Holds one swivel castor of a floor carrier beside a swinging plate. Datum: the pivot's axis where it leaves the plate's flat face.

- Plate: 15 mm thick, with clearance holes for M6 at 21 and 41 mm from the pivot and a 5 mm dowel hole at 31, all at pivot height.
- Pivot pin: 12 mm, passes on through the arm. A fork 28 mm long straddles the pivot and leaves 31 mm beside the plate's face, of which a bush's flange takes almost 1.
- Castor: M10 stem, 14 mm long, upright, 63 along and 27 out from the datum. Its top seats 11.5 below pivot height.
- A rubber buffer hangs over the castor, 13.5 above pivot height. It may be touched only after 1.5° of swing.
- Room: 48 out, 84 along.
- Load: 250 N upward, on a wheel that trails by 25 mm in any direction.
- 400 a year; half sit on left-hand faces, half on right-hand ones.

Two heights fix the thickness: the castor seats 11.5 mm below the pivot and the buffer hangs 13.5 above it. A 23 mm plate, centred on the pivot, meets the seat and leaves the buffer its 2 mm. It also gives the 14 mm stem full thread, M10 right through.

Everything lies on the mid-plane, so the arm can be turned over and one piece fits both hands.

It is milled from 6061-T6, with the holes of the joint face in one set-up. Inside the fork it is 30 mm wide, which leaves 1 mm for the bush's flange. Beyond the fork it flares, with a 16 mm blend, into an 18 mm radius round the stem.

The wheel can pull at 27 + 25 = 52 mm from the joint: 250 × 0.052 = 13 N m. Across half the height that is 13/0.0115 = 1130 N, shared by two M6 screws, 10 mm deep in threads of 12. A pressed dowel between them keeps the arm square.

The part in OpenSCAD (millimetres):

```openscad
// Castor arm. Origin on the pivot, at the face that is screwed to a plate. Turned over, it serves the other hand.

$fn = 96;

PITCH = 1;  // of M6
TIGHT = -0.02;
SLIP = 0.02;
THREAD_L = 12;  // of blind M6 threads
CASTOR_AT = 173;
GEAR_FACE = 131;
ROCKER_T = 15;
ROCKER_ARM = 110;
ROCKER_FACE = GEAR_FACE + ROCKER_T;
BLEND_R = 16;
// the castors' arms; lengths from the pivot
ARM_T = 23;
ARM_W = 30;
ARM_NOSE = 12;
ARM_WAIST = 20;
ARM_HEEL = 48;
ARM_BOSS_R = 18;
ARM_SCREWS = [21, 41];
ARM_PIN = 31;
ARM_PIN_D = 5;
ARM_CASTOR = [CASTOR_AT - ROCKER_FACE, CASTOR_AT - ROCKER_ARM];
PIVOT_D = 12;
PIN_DEEP = 6;  // of blind dowel holes in plate
EPS = 0.01;

// How far the tap drill goes for a blind thread of this depth.
function drill_depth(depth) = depth + 2.5 * PITCH;

// Where a line from the point touches a circle, which it passes anticlockwise (side 1) or clockwise (-1).
function tangent(point, centre, r, side) =
    let (arm = point - centre,
         a = atan2(arm.y, arm.x) + side * acos(r / norm(arm)))
    centre + r * [cos(a), sin(a)];

// A hole along x from the screwed face, at y.
module hole(d, y, depth) {
    translate([-EPS, y, 0])
        rotate([0, 90, 0])
            cylinder(d = d, h = depth + EPS);
}

// Blind thread, with the tap drill's run-on.
module tapped(m, y) {
    hole(m, y, THREAD_L);
    hole(m - PITCH, y, drill_depth(THREAD_L));
}

module castor_arm_outline() {
    waist = [ARM_W, ARM_WAIST];
    heel = [0, ARM_HEEL];
    // the waist is the only inner corner
    offset(r = -BLEND_R)
        offset(delta = BLEND_R)
            polygon([
                [0, -ARM_NOSE],
                [ARM_W, -ARM_NOSE],
                waist,
                tangent(waist, ARM_CASTOR, ARM_BOSS_R, 1),
                tangent(heel, ARM_CASTOR, ARM_BOSS_R, -1),
                heel
            ]);
    translate(ARM_CASTOR)
        circle(ARM_BOSS_R);
}

difference() {
    linear_extrude(ARM_T, center = true)
        castor_arm_outline();
    translate(ARM_CASTOR)
        cylinder(d = 10, h = ARM_T + 2 * EPS, center = true);  // M10 through
    hole(PIVOT_D + SLIP, 0, ARM_W + EPS);
    for (y = ARM_SCREWS)
        tapped(6, y);
    hole(ARM_PIN_D + TIGHT, ARM_PIN, PIN_DEEP);
}
```
